Forty times a year, a slit in the rear skirt of an indoor robot must be filled with an even line of light. The slit is 6.2 mm wide and 72 high with rounded ends, in a painted shell 4 mm thick that bows outward by about 2.5 mm over that height and falls away by about 3.2 mm across the slit's width, toward the robot's flank. Behind it sits an LED strip 60 long, 6 wide and 2 thick, which has to be held by the same piece. Nothing loads it but a cleaning cloth, and there is free room behind the shell.

Single LEDs close behind a slit show as dots, so the light needs some depth to mix in. A strip of acrylic 12.5 mm deep gives that: it fills the shell, whose 4 mm are 4.5 on the slant, and stands 8 mm behind it, with the LED strip bonded along its flat back edge.

It is cut from 6 mm sheet, which leaves 0.1 mm each side in the slit if the sheet measures 6.0 and the slit is bare. Extruded acrylic varies by about 5%, or 0.3 mm, and cast by more. So the sheet must be measured first, none over 6.0 used, and the slit's edges kept free of paint. The laser leaves a clear edge, so the edge that takes the light in needs no polishing. The one that shows can't stay clear: the eye would look through it at the LEDs and still see dots. So it is rubbed matt with 320 grit paper before the guide is bonded in. The guide then blends LEDs that stand no farther apart than it is deep. That is 12.5 mm in the middle, but 10 at the ends, and 8.8 there along the side toward the flank (see below). So the strip must have its LEDs no more than 8.8 mm apart; one with 120 to the metre has them 8.3 apart.

The length is 71.5 mm, and the ends are rounded to 2.9 mm, to fit those of the slit. Square ends would fit between them only at 65.8 mm, the slit's height less its width, and would leave about 3 mm open at each end. The slit is cut level through a shell that leans by 9° over its height. The guide leans with it, so it takes up 71.5 × cos 9° = 70.6 mm of the slit's 72, and drifts by another 0.7 within the wall. It thus goes in with 0.7 mm to spare, and about 1 mm stays open at the lower end and less at the upper. Both gaps are filled flush with milky neutral silicone, which takes some light from the guide and scatters it. A clear one would only show the dark behind it. The LED strip stops 6 mm short of each end of the slit, so these ends will still be fainter than the rest; how much must be seen on a first guide, lit in its slit. The front edge is an arc with 2.5 mm of rise, and slants by 3.1 mm across its thickness, as the shell does. So it lies 0.2 to 0.3 mm below the shell all over, where the cloth can't catch it. A square edge would lie up to 1.8 mm deep along one long side, and along the other, toward the robot's flank, it would stand 1.3 mm proud, and with only 1.5 mm of rise about 2.1 mm at the ends. The laser cuts square edges only. It cuts the blank 14.1 mm deep; the round ends and the slant, at 27° on a tilted table, are then sanded on before the edge is rubbed matt. Turned end for end, the same piece fits the slit on the other side of the robot. The model below has the nominal 6 mm thickness, not a measured one, and leaves out the LED strip and the silicone.

The part in CadQuery (millimetres):

```python
"""Rear light guide."""

import cadquery as cq

SLIT_W = 6.2
SLIT_H = 72
SLIT_FALL = 3.2  # of the shell across the slit, toward the flank
GUIDE_T = 6
LAMP_DEEP = 12
END_R = 2.9
length = SLIT_H - 0.5
deep = LAMP_DEEP + 0.5  # in the middle of its thickness
sag = 2.5

outline = (
    cq.Workplane("XY")
    .moveTo(-SLIT_H / 2, deep - sag)
    .lineTo(-SLIT_H / 2, -SLIT_FALL)
    .lineTo(SLIT_H / 2, -SLIT_FALL)
    .lineTo(SLIT_H / 2, deep - sag)
    .threePointArc((0, deep), (-SLIT_H / 2, deep - sag))
    .close()
    .val()
)

# the front edge slants with the shell; rubbed matt, 320 grit
slant = cq.Vector(0, -SLIT_FALL, SLIT_W).normalized() * GUIDE_T
guide = cq.Workplane(obj=cq.Solid.extrudeLinear(outline, [], slant)).union(
    cq.Workplane(obj=cq.Solid.extrudeLinear(outline, [], slant * -1))
)

# leaves a flat back at y = 0, and rounded ends
ends = (
    cq.Workplane("XZ")
    .rect(length, GUIDE_T)
    .extrude(-2 * deep)
    .edges("|Y")
    .fillet(END_R)
)

result = guide.intersect(ends)
```
